Main weather cover of a switchyard robot, outdoors at -20 to 50 °C; 300 a year. In mm: x from centreline, y forward of the wheels' middle, z above ground.

The roof lies on a frame at z 525, carrying 50 N. M5 screws in 8 mm sleeves: (±107, -123), (±111, 128), (±72, -196), (±36, 224), (±36, 272). Scanner lead: (0, 232). Behind y -222 the roof falls 14°, with sleeves at x ±50, 22 and 68 down-slope, and a 12 mm gland at 32. A column 190 wide, y -112 to 25, passes through, with hand room ahead. M25 antenna bushes: (±142, -280).

Nose: 20 mm sensors at x ±100, z 420; contact edges at z 300, M5 at x ±135, lead at x -122, z 352; on 45° corners at x ±211, M5 56 apart.

A rear mask joins at y -329; skirts join along (y, z) -329, 419; -5, 385; 78, 310. Clear the axle ends, x ±250, and the steering motors, 45 across at (±146, ±210), top at z 497. The front axle rocks 3.4° each way about x 0, z 363, and its motors with it.

A cover this large, at 300 a year, doesn't repay an injection mould. I vacuum form it from ABS with a 3 mm wall, then paint it against the sun. The frame below carries the 50 N, so the sheet only has to keep its shape, and flat facets with rounded creases stiffen it.

Forming decides where it ends. Below the waist the sides turn inward and would lock on the pattern, so I stop at the crease and leave those faces to the skirts.

The sides are routed down to the seams and the holes drilled in a jig. The roof opening is 194 x 238 mm: it passes the column and leaves 84 mm ahead of it for hands and plugs.

Holes for the 8 mm sleeves are 10.5 mm, which allows 1.25 mm each way. Per metre and degree, ABS grows 0.06 mm more than metal: over 560 mm between end sleeves, the 40 °C from 20 °C in the shop down to -20 °C gives 0.67 mm each way. The sun asks for more: on a 50 °C day the painted sheet reaches about 75 °C, and 55 °C gives 0.92 mm. Holes of 9.5 mm, which allow 0.75, would cover the cold but be 0.17 mm short in the sun.

The part in build123d (millimetres):

```python
"""Shell top."""

import functools
import math
from build123d import *

FOAM_GAP = 2
SKIN, CREASE, ROOF, TAIL = 3, 3, 525, -330
RIDGE = ROOF - CREASE
TOP_CORNER, BROW, WAIST, TOOTH_ROOT = (246, TAIL, 483), (263, TAIL, 419), (282, -5, 385), (253, -295, 309)
BUMPER_TOP, BUMPER_TIP, TOOTH, TOOTH_HEEL, BUMPER_INSIDE = (240, TAIL, 387), (219, -389, 329), (247, -312, 290), (233, -350, 293), 143
ARCH, ARCH_FOOT, ARCH_ROOT, LAMP_END, LAMP_ROOT = (85, -372, 484), (168, -355, 366), (190, TAIL, 386), (229, TAIL, 464), (165, TAIL, 451)
ROOF_REAR, ROOF_SIDE, ROOF_MID, ROOF_FRONT = (102, -222, RIDGE), (172, -98, RIDGE), (136, 150, RIDGE), (55, 288, RIDGE)
FENDER, PEAK, SADDLE, FENDER_ROOT, FENDER_IN = (271, 100, 500), (224, 88, RIDGE), (198, 77, 505), (252, 33, 481), (190, 250, 491)
FRONT_TOOTH, CHEEK, NOSE = (259, 301, 268), (149, 337, 477), (139, 379, 300)
MASK_SEAM = -329
APRON_BOTTOM = 268
SILL = 310
NOSE_SONAR = (100, 420)
EDGE_Z, NOSE_EDGE, CORNER_EDGE, CORNER_EDGE_X, EDGE_CABLE = 300, (340, 56, 135, 0), (100, 40, 28, 45), 207, (122, 52)  # length, depth, from the middle to a screw, and the ends' mitre
NECK_OPENING = (194, 238, -10)  # width, length, middle
SLEEVE, SLEEVE_HOLE = (8, 5.3, SKIN + FOAM_GAP), 10.5  # each screw through the roof clamps a sleeve, and a foam washer seals it; the hole is wide, as the sheet grows in the sun
ROOF_SEAT = ROOF + SLEEVE[2]
FRONT_POST = (111, 128)
TAIL_POST = (72, -196)
WHIP_AT = (142, -280)
WHIP_BUSH = (25, 11)
SCANNER_Y = 248
SCANNER_SCREWS = [(x, y) for x in (-36, 36) for y in (-24, 24)]
SCANNER_CABLE = (0, -16)
NECK_BOTTOM = 528
NECK_TOP = 782
NECK_RIDGE = NECK_TOP - CREASE
NECK_REAR = (96, -209, NECK_BOTTOM)
NECK_SIDE = (159, -98, NECK_BOTTOM)
NECK_TOP_SIDE = (117, -70, NECK_RIDGE)
NECK_SCREW = (-133, 589)
NECK_FOOT = 36
BRACKET_FEET = [(x, s) for x in (-50, 50) for s in (-68, -22)]  # down the roof's rear slope
ROUTER_GLAND = (0, -32)
CLEARANCE = {3: 3.4, 4: 4.5, 5: 5.5, 6: 6.6, 8: 9}
GROMMET_HOLE = 10


def outline(points, radius=0, plane=Plane.XY):
    """A sketch of straight lines with rounded corners."""
    turn = sum(a[0] * b[1] - a[1] * b[0] for a, b in zip(points, [*points[1:], points[0]]))
    with BuildSketch(plane) as sketch:
        Polygon(*(points if turn > 0 else points[::-1]), align=None)
        if radius:
            fillet(sketch.vertices(), radius)
    return sketch.sketch


def rectangle(u0, u1, v0, v1, radius=0, plane=Plane.XY):
    return outline([(u0, v0), (u1, v0), (u1, v1), (u0, v1)], radius, plane)


def block(x0, x1, y0, y1, z0, z1, radius=0, mode=Mode.ADD):
    extrude(rectangle(x0, x1, y0, y1, radius, Plane.XY.offset(z0)), z1 - z0, mode=mode)


def holes(plane, spots, d, depth):
    """Holes that go in behind the plane."""
    with Locations(plane), Locations(*spots):
        Cylinder(d / 2, depth, align=(Align.CENTER, Align.CENTER, Align.MAX), mode=Mode.SUBTRACT)


def top(z):
    return Plane.XY.offset(z)


def flip(point):
    return (-point[0], point[1], point[2])


def level(z):
    return ((1, 0, z), (1, 1, z))


def upright(y):
    return ((1, y, 0), (1, y, 1))


def facet_plane(corners, inside):
    """The plane through three corners, or across the robot through two, looking away from the point inside."""
    a, b, c = map(Vector, [*corners, flip(corners[0])][:3])
    out = (b - a).cross(c - a).normalized()
    out = -out if out.dot(Vector(inside) - a) > 0 else out
    return Plane(a, x_dir=Vector(0, 0, 1).cross(out) if abs(out.Z) < 0.9 else Vector(0, 1, 0).cross(out), z_dir=out)


def on_facet(corners, x=None, y=None, z=None):
    """The point of a facet that has two given coordinates."""
    plane, known = facet_plane(corners, (0, 0, 0)), Vector(x or 0, y or 0, z or 0)
    way = Vector(x is None, y is None, z is None)
    return tuple(known + way * ((plane.origin - known).dot(plane.z_dir) / way.dot(plane.z_dir)))


def seat(corners, inside, **place):
    """A place on the outside of a cover's facet."""
    plane = facet_plane(corners, inside)
    return Plane(Vector(on_facet(corners, **place)) + plane.z_dir * (CREASE + SKIN), plane.x_dir, plane.z_dir)


def opposite(plane):
    """The same seat on the left side."""
    return Plane(flip(tuple(plane.origin)), -Vector(flip(tuple(plane.x_dir))), flip(tuple(plane.z_dir)))


def faceted(inside, facets, symmetric=True, inset=0):
    """A convex body: a block round the point inside, cut back to each facet."""
    body = Solid.make_box(1600, 1600, 1600, Plane(Vector(inside) - Vector(800, 800, 800)))
    for corners in facets:
        for side in (corners, [flip(c) for c in corners]) if symmetric and len(corners) == 3 else (corners,):
            body = body.split(facet_plane(side, inside).offset(-inset), Keep.BOTTOM)
    return body


def fused(body, *others):
    return body.fuse(*others).clean().solid()


def rounded(core, radius):
    return offset(core, radius, kind=Kind.ARC, mode=Mode.PRIVATE).solid() if radius else core


def skin(core):
    """A wall of even thickness round a core."""
    return rounded(core, CREASE + SKIN).cut(rounded(core, CREASE))


SHELL_MIDDLE = (0, 0, 420)
UPPER_SIDE, LOWER_SIDE, FRONT_SIDE = (TOP_CORNER, BROW, WAIST), (BROW, WAIST, TOOTH_ROOT), (WAIST, FENDER, FRONT_TOOTH)
VALLEY, FENDER_END, BROW_END = on_facet(UPPER_SIDE, y=29, z=485), on_facet(FRONT_SIDE, y=220, z=486), on_facet(LOWER_SIDE, y=-273, z=412)
REAR_SLOPE, REAR_WING, NOSE_FACE = (ARCH, ROOF_REAR), (TOP_CORNER, ARCH, ROOF_REAR), (CHEEK, NOSE)
REAR_CORNER, BROW_FACE, CHEEK_FACE = (BUMPER_TOP, BUMPER_TIP, TOOTH), (BROW, BUMPER_TOP, BROW_END), (FENDER_END, FRONT_TOOTH, CHEEK)
ARCH_FACE, BUMPER_UNDER = (ARCH, ARCH_FOOT), (BUMPER_TIP, TOOTH_HEEL)
VISOR = (on_facet(REAR_WING, x=TOP_CORNER[0] - 6, y=TAIL), on_facet(ARCH_FACE, x=ARCH[0] + 7, z=ARCH[2] - 1), LAMP_END)
ROOF_FACETS = [level(RIDGE), REAR_SLOPE, REAR_WING, (TOP_CORNER, ROOF_REAR, ROOF_SIDE), (TOP_CORNER, ROOF_SIDE, VALLEY), (ROOF_SIDE, VALLEY, ROOF_MID), (ROOF_MID, ROOF_FRONT, FENDER_IN), (ROOF_FRONT, CHEEK)]
HULL_FACETS = [*ROOF_FACETS, UPPER_SIDE, FRONT_SIDE, CHEEK_FACE, NOSE_FACE, level(240)]
FENDER_FACETS = [FRONT_SIDE, CHEEK_FACE, NOSE_FACE, (on_facet(FRONT_SIDE, y=WAIST[1] + 3, z=WAIST[2]), FENDER, FENDER_ROOT), (FENDER, PEAK, FENDER_ROOT), (PEAK, FENDER_ROOT, SADDLE), (PEAK, FENDER, FENDER_END), (PEAK, SADDLE, FENDER_IN), (PEAK, FENDER_END, CHEEK), level(380), LOWER_SIDE, ((100, 0, 0), (100, 1, 0), (100, 0, 1))]
SKIRT_TOE = (78, SILL)
SKIRT_SEAM = [(MASK_SEAM - 20, BROW[2] + 2), WAIST[1:], SKIRT_TOE]  # (y, z) along the side's crease
NOSE_SEATS = [seat(NOSE_FACE, SHELL_MIDDLE, x=side * NOSE_SONAR[0], z=NOSE_SONAR[1]) for side in (-1, 1)]
EDGE_SEAT = seat(NOSE_FACE, SHELL_MIDDLE, x=0, z=EDGE_Z)
CORNER_SEAT = seat(CHEEK_FACE, SHELL_MIDDLE, x=CORNER_EDGE_X, z=EDGE_Z)
EDGE_SEATS = [(EDGE_SEAT, NOSE_EDGE), (opposite(CORNER_SEAT), CORNER_EDGE), (CORNER_SEAT, CORNER_EDGE)]
EDGE_SCREWS = [place.shift_origin(place.from_local_coords((side * size[2], 0, 0))) for place, size in EDGE_SEATS for side in (-1, 1)]
SLOPE_SEAT = seat(REAR_SLOPE, SHELL_MIDDLE, x=0, y=ROOF_REAR[1])
WHIP_SEAT = seat(REAR_WING, SHELL_MIDDLE, x=WHIP_AT[0], y=WHIP_AT[1])
NECK_MIDDLE = (0, -40, 650)
NECK_FLANK = (NECK_REAR, NECK_SIDE, NECK_TOP_SIDE)
NECK_SCREW_SEAT = seat(NECK_FLANK, NECK_MIDDLE, y=NECK_SCREW[0], z=NECK_SCREW[1])
NECK_LEAN = math.asin(NECK_SCREW_SEAT.z_dir.Z)
NECK_TAB = (NECK_SCREW_SEAT.origin.Z - SKIN * math.sin(NECK_LEAN) - ROOF_SEAT) / math.cos(NECK_LEAN)  # up the facet to the screw
NECK_FOOT_SEAT = Plane(NECK_SCREW_SEAT * Pos(0, -NECK_TAB, -SKIN) * Rot(math.degrees(NECK_LEAN) - 90, 0, 0) * Pos(0, NECK_FOOT, 0))
REAR_POST = (NECK_FOOT_SEAT.origin.X, NECK_FOOT_SEAT.origin.Y)
POSTS = [(side * x, y) for x, y in (REAR_POST, FRONT_POST, TAIL_POST) for side in (-1, 1)]
SCANNER_SPOTS, SCANNER_LEAD = [(x, SCANNER_Y + y) for x, y in SCANNER_SCREWS], (SCANNER_CABLE[0], SCANNER_Y + SCANNER_CABLE[1])


def fenders(inset=0):
    fender = faceted((230, 130, 450), FENDER_FACETS, symmetric=False, inset=inset)
    return fender, fender.mirror(Plane.YZ)


@functools.cache
def shell_core():
    hull = [*HULL_FACETS, LOWER_SIDE, upright(TAIL)]
    bumper = faceted((190, -340, 330), [REAR_CORNER, LOWER_SIDE, (BUMPER_TOP, BUMPER_TIP), BUMPER_UNDER, ((BUMPER_INSIDE, BUMPER_TIP[1], 0), (BUMPER_INSIDE - 2, TAIL, 0), (BUMPER_INSIDE, BUMPER_TIP[1], 1)), upright(TAIL + 13)], symmetric=False)
    arch = faceted((0, -330, 420), [REAR_SLOPE, REAR_WING, ARCH_FACE, (ARCH, ARCH_FOOT, ARCH_ROOT), ((1, TAIL - 14, 302), (1, TAIL, 294)), ((205, 0, 0), (205, 1, 0), (205, 0, 1)), upright(TAIL + 13)])
    visor = faceted((0, -330, 478), [REAR_SLOPE, REAR_WING, UPPER_SIDE, ARCH_FACE, VISOR, (LAMP_END, on_facet(VISOR, x=160, z=460), LAMP_ROOT), *ROOF_FACETS[3:5], upright(TAIL + 13)])
    return fused(faceted(SHELL_MIDDLE, [*hull, REAR_CORNER]), faceted(SHELL_MIDDLE, [*hull, BROW_FACE]), bumper, bumper.mirror(Plane.YZ), arch, visor, *fenders())


@functools.cache
def shell_skin():
    return skin(shell_core())


def neck_opening(plane):
    width, length, middle = NECK_OPENING
    return rectangle(-width / 2, width / 2, middle - length / 2, middle + length / 2, 10, plane)


SHELL_RIM = [*SKIRT_SEAM, (220, 316), (262, 316), (288, APRON_BOTTOM - 6)]  # (y, z) of the top's lower edge

with BuildPart() as shell:
    add(shell_skin())
    extrude(outline([*SHELL_RIM, (420, SHELL_RIM[-1][1]), (420, 560), (SHELL_RIM[0][0], 560)], plane=Plane.YZ), 300, both=True, mode=Mode.INTERSECT)
    block(-300, 300, MASK_SEAM, 420, APRON_BOTTOM, 560, mode=Mode.INTERSECT)
    extrude(neck_opening(top(ROOF)), SKIN, mode=Mode.SUBTRACT)
    holes(top(ROOF + SKIN), [*POSTS, *SCANNER_SPOTS], SLEEVE_HOLE, SKIN)
    holes(top(ROOF + SKIN), [SCANNER_LEAD], 12, SKIN)
    holes(SLOPE_SEAT, BRACKET_FEET, SLEEVE_HOLE, SKIN)
    holes(SLOPE_SEAT, [ROUTER_GLAND], 12.2, SKIN)
    holes(EDGE_SEAT, [EDGE_CABLE], GROMMET_HOLE, SKIN)
    for place in EDGE_SCREWS:
        holes(place, [(0, 0)], CLEARANCE[5], SKIN)
    for place in (WHIP_SEAT, opposite(WHIP_SEAT)):
        holes(place, [(0, 0)], WHIP_BUSH[0] + 0.5, SKIN)
    for place in NOSE_SEATS:
        holes(place, [(0, 0)], 20.5, SKIN)

result = shell.part
```
